Infrared sensors look out through the front bumper of a floor robot. This piece hides them and keeps dust out while letting their light through.

- Seven openings, 12 to 15 mm wide along the skin and 16 mm high, lie at 0, ±16, ±34 and ±52° from the nose. They span 21 to 37 mm below the robot's top.
- The bumper's skin is a front arc of 172.7 mm radius, 16 mm below the top. It leans outward by 0.6° going down and is plain to 66 mm below the top.
- The piece may be let into the 2.6 mm wall by half its thickness and must not stand proud.
- It meets furniture at 0.3 m/s.
- 500,000 a year; appearance matters.

Sheet is enough here, because the band needs only one curve. Infrared-clear PC, 0.75 mm thick, looks black, passes the sensors' light and doesn't shatter. A steel-rule die cuts it flat, with no mould to pay for.

The band is 26 mm high, from 19 to 45 mm below the top, so it overlaps the openings by 2 mm above and 8 mm below. It is about 433 mm long with round ends. The wall behind supports it everywhere but at the openings.

Its outer face is upright, at a radius of 172.55 mm. The leaning skin therefore stands 0.15 mm proud of it at the top edge and 0.4 mm at the bottom, and takes the scrapes.

The thickness leaves room for glue. The recess's floor is upright too, at a radius of 171.7 mm, so the recess is only 1 mm deep at the top edge. A 1 mm sheet would fill it there, and a layer of 0.1 mm of glue would lift the band 0.1 mm proud, which isn't allowed. The recess can't go deeper, as it already takes 1.3 mm of the wall at the bottom. At 0.75 mm, glue included, the band lies 1 - 0.1 - 0.75 = 0.15 mm below the skin at the top edge.

The sheet is bent hot over a form. Bent cold, at 0.75 mm it would keep a stress of 0.375 / 172 × 2,300 = 5 MPa and pull at its glued ends.

The model, in build123d:

```python
"""Bumper window. Z = 0 is the robot's top and +z points down; -y is its front, and x = y = 0 its upright axis."""

import math
from build123d import *

DRAFT = 0.6  # degrees, prism's default over FLAT_WALL high; this piece is drawn without draft
FLAT_WALL = 3
FAR = 250  # beyond every piece
RIM_Z = 68
BUMPER_SET = 3.2
WINDOW_Z, WINDOW_H, WINDOW_END_Y, WINDOW_R, WINDOW_T = 32, 26, -50, 169.35, 0.75  # its back lies 0.1, a layer of glue, off the recess's floor at 168.5


def disc(d, at=(0, 0)):
    with BuildSketch(mode=Mode.PRIVATE) as s:
        with Locations(tuple(at[:2])):
            Circle(d / 2)
    return s.sketch


def oval(w, h, at=(0, 0)):
    with BuildSketch(mode=Mode.PRIVATE) as s:
        with Locations(at):
            SlotOverall(w, h)
    return s.sketch


def prism(profiles, z0, z1, taper=None, on=Plane.XY):
    """Extrudes the profiles from z0 to z1 along the normal of a plane, narrowing toward z1 by the draft."""
    taper = (DRAFT if abs(z1 - z0) > FLAT_WALL + 0.01 else 0) if taper is None else taper
    way, solids = math.copysign(1, z1 - z0), []
    for profile in profiles if isinstance(profiles, list) else [profiles]:
        for face in profile.faces():
            solid = Solid.extrude(face.moved(Pos(0, 0, z0)), (0, 0, z1 - z0))
            if taper:
                walls = [f for f in solid.faces() if abs(f.normal_at().Z) < 0.5]
                solid = solid.draft(walls, Plane((0, 0, z0), z_dir=(0, 0, way)), taper)
            solids.append(solid.moved(on.location))
    return solids


ALONG_X = Plane.YZ  # sketches in (y, z)
NOSE_CENTRE = (0, BUMPER_SET)


def nose_disc(r):
    return disc(2 * (r + BUMPER_SET), NOSE_CENTRE)


def window_band(grow, r):
    """The window's outline, seen from the side, outside the arc that passes r in front of the robot's axis; the arc's own radius is r + BUMPER_SET."""
    band = prism(oval(2 * FAR, WINDOW_H + 2 * grow, (WINDOW_END_Y + grow - FAR, WINDOW_Z)), -FAR, FAR, 0, ALONG_X)[0]
    return band.cut(*prism(nose_disc(r), 0, RIM_Z, 0))


with BuildPart() as p:
    add(window_band(0, WINDOW_R - WINDOW_T))
    add(prism(nose_disc(WINDOW_R), 0, RIM_Z, 0), mode=Mode.INTERSECT)

result = p.part
```
